Base of a portable earth tester; it stands on the ground and holds battery, sockets and a board. Datum: case centre, ground at z = 0, user at +y; mm.

- Upper case: opening 183.6 × 208.6 at z 62.5, its lip overhanging outside. Two ribs on each of its walls, 60 apart, hang 0.2 mm behind the base's rim and keep it from being pushed in. Four 3.5 mm screws go up into its bosses, which end at z 67, at (±74, ±85).
- End wall, −y: six M12 sockets with a flat 5.4 from the axis, at x −58.5, −39.5, −18.5 and z 31.2, 46.8, reaching 30 inward; a 50 mm tube key tightens their nuts. D-sub at x 30, z 48.3. Two 0.5 mm labels. Plugs push with 30 N.
- Six C cells (26.2 × 50), three lanes 27.5 apart, middle lane at y 21, loaded from below between contact plates.
- Battery cover 136 × 92, 2.5 thick, under the floor, centre (0, 21). Two hooks 14 wide on its +x edge, at y 1 and 41, reach 3 over the floor; two M3 screws at (−62, 7.25) and (−62, 34.75) go into 4 × 6 inserts.
- Measuring board 164 × 46, underside z 16.5, centre y −48; six 2.9 mm screws at (±78, −67), (±78, −29), (−35, −29), (0, −40).
- Control board, underside z 67.9, needs support near its middle.
- Possible mains faults; drips; 1 m falls.
- 5,000 a year.

Mains faults call for flame-retardant ABS, and the shape and volume for injection moulding. Walls are 2.5 mm and lean 3°, so the tub leaves its mould easily.

The rim carries a tongue 1.4 mm thick at its foot and 2.5 mm high, 0.2 mm inside the upper case's opening. Cored towers take the four screws up to z 67.

One slide forms the 0.6 mm label recesses and all port holes. It moves horizontally while the sockets sit square to the leaning wall, so their holes are 12.2 mm for a 12 mm neck. Each has a flat against turning.

The battery bay is a box moulded up from the floor. Its front wall leaves the tube key about 0.5 mm. Three hollow posts on its roof reach z 67.9 and carry the control board. Slots and ribs in the bay hold the contact plates.

Four domes moulded into the floor lift it 5 mm off the ground, which leaves room for a battery cover.

The part in FreeCAD (millimetres):

```python
"""Lower shell."""

import FreeCAD as App
import Part
from FreeCAD import Vector
from math import radians, tan

WALL = 2.5
DRAFT, RIB_DRAFT = 1, 0.5
CASE_W = 190
CASE_L = 215
FLOOR = 5
SEAM = 62.5
TOP = 92
OVERHANG = 2.3
TUB_W, TUB_L, TUB_R = CASE_W - 2 * OVERHANG, CASE_L - 2 * OVERHANG, 12.5
TUB_TAPER, TUB_EDGE = 3, 9
TONGUE_H = 2.5
TONGUE_STEP = 1.1
FOOT_R, FOOT_SPAN = 12, (118, 155)
FEET = [(x * FOOT_SPAN[0] / 2, y * FOOT_SPAN[1] / 2) for x in (-1, 1) for y in (-1, 1)]
CASE_SCREWS = [(x, y) for x in (-74, 74) for y in (-85, 85)]
TOWER_D, TOWER_BORE, TOWER_TOP = 12, 7.6, 67
CASE_CLEAR = 4.2
PILOT = 2.3
CLEAR = 3.4
BOSS = 6
RECESS = 0.6
LABEL_PLAY = 0.3
LAND = 0.2
LABEL_Z, LABEL_H, LABEL_R, LABEL_END = 39, 39.5, 3.5, 75
SOCKET_LABEL_W, PORT_LABEL_W = 68.5, 63
SOCKET_LABEL_X, PORT_LABEL_X = SOCKET_LABEL_W / 2 - LABEL_END, LABEL_END - PORT_LABEL_W / 2
SOCKET_X, SOCKET_ROW = (-58.5, -39.5, -18.5), 7.8
SOCKETS = [(x, y) for y in (SOCKET_ROW, -SOCKET_ROW) for x in SOCKET_X]  # H, S, C1 above E, ES, C2
NECK_FLAT = 5.4
SOCKET_HOLE = 12.2
DSUB_AT = (30, 9.3)
DSUB_MOUTH = (16.9, 8.4, 2.4)
DSUB_SHELL = 0.4
DSUB_FIXING = 25
DSUB_PAD = 1.5
DSUB_DEPTH = WALL - RECESS + DSUB_PAD
M3 = 3
M3_HEAD = 6.72
BAY_Y, LANE = 21, 27.5
LANES = [(BAY_Y - LANE, -1), (BAY_Y, 1), (BAY_Y + LANE, -1)]  # each lane's y, and the end of the bay that its plus poles face
COVER_W = 136
COVER_SCREWS, INSERT = [(-62, -LANE / 2), (-62, LANE / 2)], (4, 6)  # from the bay's middle
HOOK_Y = (-20, 20)
HOOK_W = 14
HOOK_TOE = 3
PAD_SQUEEZED = 2.8
CELL_D = 26.2
CELL_L = 50
CELL_Z = FLOOR + PAD_SQUEEZED + CELL_D / 2
ROOF = CELL_Z + CELL_D / 2
PLATE_T = 0.8
PLATE_W = 13
PLATE_H = 19
PIP_H = 1.2
GUIDE_W, GUIDE_H, GUIDE_L, GUIDE_RAMP, GUIDE_PLAY = 3.4, 2.8, 24, 6, 0.2
SCOOP_R, SCOOP_H, MARK = 9, 11.5, (6, 1.2, 0.4)
TAIL_W = 4
TAIL_SLOT = (PLATE_T + 0.3, TAIL_W + 0.4)
CELL_SPRING = dict(wire=0.7, outer=8, active_coils=5, free_length=17, fitted_length=9)
STACK = PIP_H + 2 * CELL_L + CELL_SPRING["fitted_length"]
BAY_W, BAY_L = STACK + 2 * PLATE_T - 0.2, 3 * LANE - 0.5  # at the roof
MEASURE_Y = -48
MEASURE_Z = 16.5
MEASURE_SCREWS = [(-78, -19), (-78, 19), (78, -19), (78, 19), (-35, 19), (0, 8)]
DECK = TOP - 11  # the upper case's deck, below its rim
UNDER = DECK - WALL
BOARD_T = 1.6
BOARD = UNDER - 9  # the control board's upper face
POSTS, POST_D, POST_BORE = [(-30, 2.5), (30, 2.5), (-15, -16)], 8, 4.5
Z = Vector(0, 0, 1)
PORTS = App.Placement(
    Vector(0, (SEAM - LABEL_Z) * tan(radians(TUB_TAPER)) - TUB_L / 2, LABEL_Z),
    App.Rotation(Vector(1, 0, 0), 90 + TUB_TAPER),
) * App.Placement(Vector(0, 0, -RECESS), App.Rotation())


def place(solid, points, z):
    """Copies of a solid at points on the level z."""
    return [solid.translated(Vector(x, y, z)) for x, y in points]


def on_plane(solids, placement):
    group = Part.Compound(solids)
    group.Placement = placement
    return group


def block(width, length, height):
    """A box that stands on the origin."""
    return Part.makeBox(width, length, height, Vector(-width / 2, -length / 2, 0))


def rectangle(width, length, z):
    x, y = width / 2, length / 2
    return Part.makePolygon([
        Vector(-x, -y, z), Vector(x, -y, z), Vector(x, y, z), Vector(-x, y, z), Vector(-x, -y, z)
    ])


def rounded(width, length, radius, z=0):
    x, y = width / 2 - radius, length / 2 - radius
    arcs = [
        Part.makeCircle(radius, Vector(cx, cy, z), Z, angle, angle + 90)
        for cx, cy, angle in ((x, y, 0), (-x, y, 90), (-x, -y, 180), (x, -y, 270))
    ]
    edges = []
    for arc, following in zip(arcs, arcs[1:] + arcs[:1]):
        side = Part.makeLine(arc.valueAt(arc.LastParameter), following.valueAt(following.FirstParameter))
        edges += [arc, side]
    return Part.Wire(edges)


def rounded_block(width, length, radius, z, height, taper):
    """A block from the level z, up or down, that narrows by its taper."""
    step = abs(height) * tan(radians(taper))
    return Part.makeLoft([
        rounded(width, length, radius, z),
        rounded(width - 2 * step, length - 2 * step, radius - step, z + height),
    ], True, True)


def slot_outline(length, diameter, z):
    x, r = (length - diameter) / 2, diameter / 2
    return Part.Wire([
        Part.makeCircle(r, Vector(x, 0, z), Z, -90, 90),
        Part.makeLine(Vector(x, r, z), Vector(-x, r, z)),
        Part.makeCircle(r, Vector(-x, 0, z), Z, 90, 270),
        Part.makeLine(Vector(-x, -r, z), Vector(x, -r, z)),
    ])


def trapezoid(width, height, angle, grow, z):
    """A trapezoid with each side moved out by grow."""
    x = width / 2 + grow / tan(radians(angle / 2))
    y = height / 2 + grow
    top = x - 2 * y / tan(radians(angle))
    return Part.makePolygon([
        Vector(-x, -y, z), Vector(x, -y, z), Vector(top, y, z), Vector(-top, y, z), Vector(-x, -y, z)
    ])


def cone(d, height, angle=RIB_DRAFT):
    """A round boss or cored hole with draft, d across at its narrow top, which is at the origin."""
    return Part.makeCone(d / 2 + height * tan(radians(angle)), d / 2, height, Vector(0, 0, -height))


def pilot_hole(d, depth):
    """A cored hole for a thread-forming screw that enters from above; it has its size at the middle of the grip."""
    mouth = d / 2 + 1.5 * d * tan(radians(RIB_DRAFT))
    return Part.makeCone(
        mouth, mouth - depth * tan(radians(RIB_DRAFT)), depth, Vector(0, 0, 0), Vector(0, 0, -1)
    )


def tub(inset):
    body = rounded_block(
        TUB_W - 2 * inset, TUB_L - 2 * inset, TUB_R - inset, SEAM, FLOOR + inset - SEAM, TUB_TAPER
    )
    bottom = min(body.Faces, key=lambda face: face.CenterOfMass.z)
    return body.makeFillet(TUB_EDGE - inset, bottom.Edges)


def bay(grow):
    """With a scoop for a finger at each lane's plus end."""
    body = rounded_block(
        BAY_W + 2 * grow, BAY_L + 2 * grow, 2 + grow, ROOF + grow, FLOOR - ROOF - grow / 2, -RIB_DRAFT
    ).translated(Vector(0, BAY_Y, 0))
    scoop = Part.makeCone(SCOOP_R + grow, 1, SCOOP_H + grow / 2)
    return body.fuse(place(scoop, [(end * (BAY_W / 2 - 2), y) for y, end in LANES], FLOOR + grow / 2))


def plate_guides(width):
    """Two ribs on the wall at x = 0 that hang from the roof, with a slot for a contact plate.
    Their ramps lead a cell past the plate's edge, and they keep a flat minus end off its pip."""
    spread = GUIDE_L * tan(radians(RIB_DRAFT))
    rib = Part.makeLoft([
        rectangle(GUIDE_W, GUIDE_H + 0.5, 0),
        rectangle(GUIDE_W - 2 * spread, GUIDE_H + 0.5 - 2 * spread, -GUIDE_L),
    ], True, True)
    ribs = Part.Compound(place(rib, [(x, (0.5 - GUIDE_H) / 2) for x in (-width / 2, width / 2)], 0))
    slot = Part.makeLoft([
        rectangle(width + 2 * (GUIDE_PLAY + spread), 2 * (PLATE_T + GUIDE_PLAY + spread), -GUIDE_L),
        rectangle(width + 2 * GUIDE_PLAY, 2 * (PLATE_T + GUIDE_PLAY), 0),
    ], True, True)
    below = block(width + 1, 3 * GUIDE_H, GUIDE_L).translated(Vector(0, 0, -PLATE_H - 0.5 - GUIDE_L))
    ramp = Part.Face(Part.makePolygon([
        Vector(-width, 0.4, -GUIDE_L),
        Vector(-width, -GUIDE_H, GUIDE_RAMP - GUIDE_L),
        Vector(-width, -GUIDE_H, -GUIDE_L),
        Vector(-width, 0.4, -GUIDE_L),
    ])).extrude(Vector(2 * width, 0, 0))
    return ribs.cut(slot).cut(below).cut(ramp).rotated(Vector(0, 0, 0), Z, -90)


def dsub_hole(grow, depth):
    """The D-sub's outline, grown, to a depth on each side of the origin."""
    width, height, radius = DSUB_MOUTH
    outline = trapezoid(width + 2 * radius * tan(radians(11)), height, 80, grow, -depth)
    body = Part.Face(outline).extrude(Vector(0, 0, 2 * depth))
    corners = [edge for edge in body.Edges if abs(edge.tangentAt(edge.FirstParameter).z) > 0.9]
    return body.makeFillet(radius + grow, corners)


def label_recesses():
    floors = [
        Part.Face(rounded(width + LABEL_PLAY, LABEL_H + LABEL_PLAY, LABEL_R + LABEL_PLAY / 2))
        .extrude(Vector(0, 0, 2 * RECESS))
        .translated(Vector(x, 0, 0))
        for x, width in ((SOCKET_LABEL_X, SOCKET_LABEL_W), (PORT_LABEL_X, PORT_LABEL_W))
    ]
    return on_plane(floors, PORTS)


def slide_recess():
    """One slide forms both recesses, and the land between them."""
    outline = rounded(
        2 * LABEL_END + LABEL_PLAY, LABEL_H + LABEL_PLAY, LABEL_R + LABEL_PLAY / 2, RECESS - LAND
    )
    return on_plane([Part.Face(outline).extrude(Vector(0, 0, RECESS))], PORTS)


def port_holes():
    """What the slide pierces in the socket end."""
    fixings = [(DSUB_AT[0] + side * DSUB_FIXING / 2, DSUB_AT[1]) for side in (-1, 1)]
    socket = Part.makeCylinder(SOCKET_HOLE / 2, 2 * DSUB_DEPTH).cut(
        block(1, SOCKET_HOLE, 2 * DSUB_DEPTH).translated(Vector(NECK_FLAT + 0.15 + 0.5, 0, 0))
    )
    rounds = place(socket, SOCKETS, -DSUB_DEPTH)
    rounds += place(Part.makeCylinder(CLEAR / 2, 2 * DSUB_DEPTH), fixings, -DSUB_DEPTH)
    mouth = dsub_hole(DSUB_SHELL + 0.2, DSUB_DEPTH).rotated(Vector(0, 0, 0), Z, 180)
    mouth = mouth.translated(Vector(*DSUB_AT, 0))
    holes = on_plane(
        rounds + [mouth],
        App.Placement(PORTS.multVec(Vector(0, 0, -1)), App.Rotation(Vector(1, 0, 0), 90)),
    )
    head = Part.makeCone(
        M3_HEAD / 2, M3 / 2, (M3_HEAD - M3) / 2, Vector(0, 0, 0), Vector(0, 0, -1)
    )
    heads = on_plane(place(head, fixings, 0), PORTS)
    return holes.fuse(heads)


room = tub(WALL).fuse(place(Part.makeSphere(FOOT_R - WALL), FEET, FOOT_R))
# Two pads behind the wall seat the D-sub's flange
pad = Part.makeLoft([
    trapezoid(8, SEAM, 90 - DRAFT, WALL * tan(radians(3)), WALL - DSUB_DEPTH),
    trapezoid(8, SEAM, 90 - DRAFT, 0, -DSUB_DEPTH),
], True, True)
pads = [
    pad.translated(Vector(DSUB_AT[0] + side * (DSUB_FIXING + 1) / 2, DSUB_AT[1] + 6 - SEAM / 2, 0))
    for side in (-1, 1)
]
room = room.cut(on_plane(pads, PORTS))

shell = tub(0).fuse(place(Part.makeSphere(FOOT_R), FEET, FOOT_R)).cut(room)
# Tongue
tongue = rounded_block(
    TUB_W - 2 * TONGUE_STEP, TUB_L - 2 * TONGUE_STEP, TUB_R - TONGUE_STEP, SEAM, TONGUE_H, TUB_TAPER
)
tongue = tongue.cut(
    rounded_block(TUB_W - 2 * WALL, TUB_L - 2 * WALL, TUB_R - WALL, SEAM, TONGUE_H, -TUB_TAPER)
)
shell = shell.fuse(tongue)
# Screw towers, cored from below
shell = (
    shell
    .fuse(place(cone(TOWER_D, TOWER_TOP - FLOOR - WALL / 2, DRAFT), CASE_SCREWS, TOWER_TOP))
    .cut(place(Part.makeCylinder(CASE_CLEAR / 2, WALL), CASE_SCREWS, TOWER_TOP - WALL))
    .cut(place(cone(TOWER_BORE, TOWER_TOP, DRAFT), CASE_SCREWS, TOWER_TOP - WALL))
)
# Bosses for the measuring board
measure_screws = [(x, MEASURE_Y + y) for x, y in MEASURE_SCREWS]
shell = (
    shell
    .fuse(place(cone(BOSS, MEASURE_Z - FLOOR - WALL), measure_screws, MEASURE_Z))
    .cut(place(pilot_hole(PILOT, MEASURE_Z - FLOOR - WALL + 0.5), measure_screws, MEASURE_Z))
)
# Battery bay; cored posts on its roof carry the control board near its middle
shell = (
    shell
    .fuse(bay(WALL))
    .fuse(place(cone(POST_D, BOARD - BOARD_T - ROOF, DRAFT), POSTS, BOARD - BOARD_T))
    .cut(place(cone(POST_BORE, BOARD - BOARD_T - ROOF, DRAFT), POSTS, BOARD - BOARD_T - WALL))
    .cut(bay(0))
)
# Dividers, guides for the plates, slots for their tails, and each lane's plus and minus
narrowing = 2 * 9 * tan(radians(DRAFT))
divider = Part.makeLoft([
    slot_outline(2 * CELL_L, 1.5, 0),
    slot_outline(2 * CELL_L - narrowing, 1.5 - narrowing, -9),
], True, True)
shell = shell.fuse(place(divider, [(0, BAY_Y - LANE / 2), (0, BAY_Y + LANE / 2)], ROOF))
for y, width in ((LANE, PLATE_W), (-LANE / 2, PLATE_W + LANE)):
    guides = plate_guides(width).translated(Vector(BAY_W / 2, y, 0))
    for angle in (0, 180):
        shell = shell.fuse(guides.rotated(Vector(0, 0, 0), Z, angle).translated(Vector(0, BAY_Y, ROOF)))
shell = shell.cut(place(
    block(*TAIL_SLOT, WALL),
    [(side * (BAY_W - TAIL_SLOT[0]) / 2, y) for y, end in LANES for side in (-1, 1)],
    ROOF,
))
shell = shell.cut(place(
    block(MARK[0], MARK[1], MARK[2]),
    [(side * 0.8 * CELL_L, y) for y, end in LANES for side in (-1, 1)],
    ROOF,
)).cut(place(
    block(MARK[1], MARK[0], MARK[2]),
    [(end * 0.8 * CELL_L, y) for y, end in LANES],
    ROOF,
))
# Slots for the cover's hooks, bosses for its inserts
hook_slot = WALL + HOOK_TOE + 1.2
shell = shell.cut(place(
    block(hook_slot, HOOK_W + 0.6, WALL),
    [(COVER_W / 2 + 0.2 - hook_slot / 2, BAY_Y + y) for y in HOOK_Y],
    FLOOR,
))
cover_screws = [(x, BAY_Y + y) for x, y in COVER_SCREWS]
insert_boss = Part.makeCone(
    INSERT[0] + 0.25,
    INSERT[0] + 0.25 - (INSERT[1] + 0.5) * tan(radians(DRAFT)),
    INSERT[1] + 0.5,
)
shell = shell.fuse(place(insert_boss, cover_screws, FLOOR + WALL)).cut(
    place(Part.makeCylinder(INSERT[0] / 2, INSERT[1] + 1), cover_screws, FLOOR)
)
# Label recesses and ports
shell = shell.cut(slide_recess()).cut(label_recesses()).cut(port_holes())

result = shell.removeSplitter()
Part.show(result)
```
